**Part:** end stop for the tilt of a water cannon's nozzle. It turns with the hollow bronze pivot, inside the gear housing.

**Travel:** 50 degrees each way from the middle.

**Neighbours**, with angles round the pivot from the fixed stop screw at mid-travel:
- Pivot: land 86 mm in diameter, 7 long, against the side of a gear with its tooth roots at radius 51.5.
- Housing: 114 mm bore.
- Stop screw: tip 5.5 mm in diameter, reaches in to radius 52.5.
- Worm: passes over the part between 130 and 230 degrees, and comes in to radius 54.5.
- Ground stop: a 5 mm pin, let in by hand to radius 52.5. It must be met at 115 degrees and run free from there to 155.

**Load:** 70 N m against a stop.

**Surroundings:** grease, some damp. 50 a year.

One flat ring can do both jobs, the travel's ends and the ground stop, if its rim has two heights. I cut it by laser from 6 mm S355 and zinc plate it.

The rim is 112 mm in diameter, 1 mm clear of the housing, and overlaps the stop screw's tip by 3.5 mm. The gap is 100 degrees wide plus the screw's 5.5 mm, so the full travel remains and the screw's flank meets a flat face.

At full height the rim would strike the worm. The back is therefore relieved to 104 mm, from about 112 to 270 degrees, which leaves 2.5 mm. One end of this relief lies half a pin's width short of 115 degrees, and serves as the ground stop's step.

The bore is 86.4. Three 4 mm pins on radius 47.5, between bore and tooth roots, carry the torque. They stand at 65, 170 and 295 degrees, and I ask the pivot's designer to put its three holes there too. The ring's holes are drilled in the pivot's jig, so the angles agree. A stud in the jig at 260 degrees, just outside the relieved back, keeps out a ring that lies upside down.

Pins at 120, 180 and 240 degrees would stand too far from the stop faces. The screw pushes at one point, with 70 / 0.054 = 1300 N, and its line would pass 37.8 mm from the nearest pin, where the ring is only 8.8 x 6 mm with a 4 mm hole: 49 N m, or 700 MPa, twice the yield strength of S355. With a pin close behind each stop face, the line passes 8.1 mm from it. The ring bears at most 10.5 N m, or 150 MPa even at the width of its back, and the nearest pin about 1300 N, or 103 MPa. The ground stop's push falls between two pins, which take about 780 N each.

With the third pin at 180 degrees the ring would also fit upside down, and would then meet the ground stop's pin at 93 degrees instead of 115. At 170 degrees, the hole of a ring that is upside down lies 16 mm off, so the ring fits one way up only.

The model, in FreeCAD:

```python
"""Tilt cam. Its back is relieved to pass the worm, and one end of the relief meets the ground stop's pin.
The top face lies against the gear; angles run from +x, counterclockwise seen from the gear."""

import FreeCAD as App
import Part
from FreeCAD import Vector
from math import cos, radians, sin

TILT_RANGE = (-30, 70)  # from level
CAM_D = 112
CAM_BORE = 86.4
CAM_T = 6
CAM_PIN_D = 4
CAM_PIN_R = 47.5
CAM_DOG = 5.5
TILT_PORTS = (180, 207, 270)
GROUND_TILT = 30
PLUNGER_ANGLE = 285
PLUNGER_PIN = 5
CAM_BACK_D = 104


def heading(angle):
    return Vector(cos(radians(angle)), sin(radians(angle)), 0)


def prism(corners):
    """A plate as thick as the cam through corners."""
    return Part.Face(Part.makePolygon([*corners, corners[0]])).extrude(Vector(0, 0, CAM_T))


def disc(d, at=Vector(0, 0, 0)):
    return Part.makeCylinder(d / 2, CAM_T, at)


def cam_pins():
    """One close behind each stop face, and a third off the middle, so that the ring fits one way up only."""
    return [heading(angle) * CAM_PIN_R for angle in (65, 170, 295)]


def stop_cam(limits, relief):
    """A steel sector on the pivot; the stop screw runs in its gap, whose middle lies on +x."""
    half = (limits[1] - limits[0]) / 2
    apex = Vector(-CAM_DOG / 2 / sin(radians(half)), 0, 0)
    far = apex + heading(half) * CAM_D
    cam = disc(CAM_D).cut(prism(relief))
    cam = cam.fuse(disc(CAM_BACK_D)).removeSplitter()
    cam = cam.cut(disc(CAM_BORE))
    cam = cam.cut(prism([apex, Vector(far.x, -far.y, 0), Vector(CAM_D, 0, 0), far]))
    for pin in cam_pins():
        cam = cam.cut(disc(CAM_PIN_D, pin))
    return cam.removeSplitter()


CAM_TURN = TILT_PORTS[0] + sum(TILT_RANGE) / 2  # of the cam on its pivot

angle = PLUNGER_ANGLE - CAM_TURN + GROUND_TILT
step = [heading(angle) * r + heading(angle - 90) * (PLUNGER_PIN / 2) for r in (0, CAM_D)]

result = stop_cam(TILT_RANGE, [*step, Vector(-CAM_D, 0, 0), Vector(0, -CAM_D, 0), Vector(0, 0, 0)])
Part.show(result)
```
